Each of the four lifting brackets on our 5.3 t honing machine ends in a round spool for the sling. Design the piece between the bracket's arm and that spool. We build 25 machines a year, so we need 100.

Take the common centre line of arm and spool as datum.

- Arm: an S355 I-section, 70 mm wide and 86 mm high, with 20 mm flanges above and below and a 14 mm web. It ends square against your inner face.
- Spool: S355, with a neck 66 mm in diameter and 37 mm long that starts at your outer face. A 98 mm collar closes its far end.

The sling lies round the neck and must not slip off it toward the arm. It pulls upward with up to 26 kN, 18.5 mm from your outer face.

A round neck can't be welded all round to the end of an I-section, because there is nothing behind its sides. This plate closes the section and gives both parts a full seat.

It is cut by laser from 20 mm S355, the steel of both neighbours, and needs no holes. Its only further work is a ground edge.

- **Load path:** the sling's moment on the neck is 26 kN × 18.5 mm = 481 N m, or 481 / 0.066 = 7.3 kN at the neck's top and bottom. These lie 33 mm from the centre, right over the middle of the arm's flanges, so the plate hardly bends.
- **Outline:** 88 × 96 mm. It leaves ledges of 9 and 5 mm round the arm for the weld. Round the neck it stands out 11 mm at the sides and 15 mm above and below, which keeps the sling on the spool.
- **Corners:** their 14 mm radius still leaves 3.7 mm outside the arm's corners.
- **Edge at the sling:** the loaded sling can rub on the rim of the outer face, and the sharp square edge that the laser leaves there can cut it. So this rim is ground to a 3 mm radius all round before the plate is welded in. That still leaves 8 mm of flat face beside the neck for its weld.

The part in FreeCAD (millimetres):

```python
"""Bracket head."""

import FreeCAD as App
import Part
from FreeCAD import Vector

BRACKET_HEAD = (88, 96, 20)
RIM_RADIUS = 3  # ground before welding, so that the rim can't cut the sling

w, h, t = BRACKET_HEAD
head = Part.makeBox(w, h, t, Vector(-w / 2, -h / 2, 0))
corners = [e for e in head.Edges if abs(e.BoundBox.ZLength - t) < 0.01]
head = head.makeFillet(14, corners)
rim = [e for e in head.Edges if e.BoundBox.ZMin > t - 0.01]  # round the outer face, on the spool's side
head = head.makeFillet(RIM_RADIUS, rim)

result = head
Part.show(result)
```
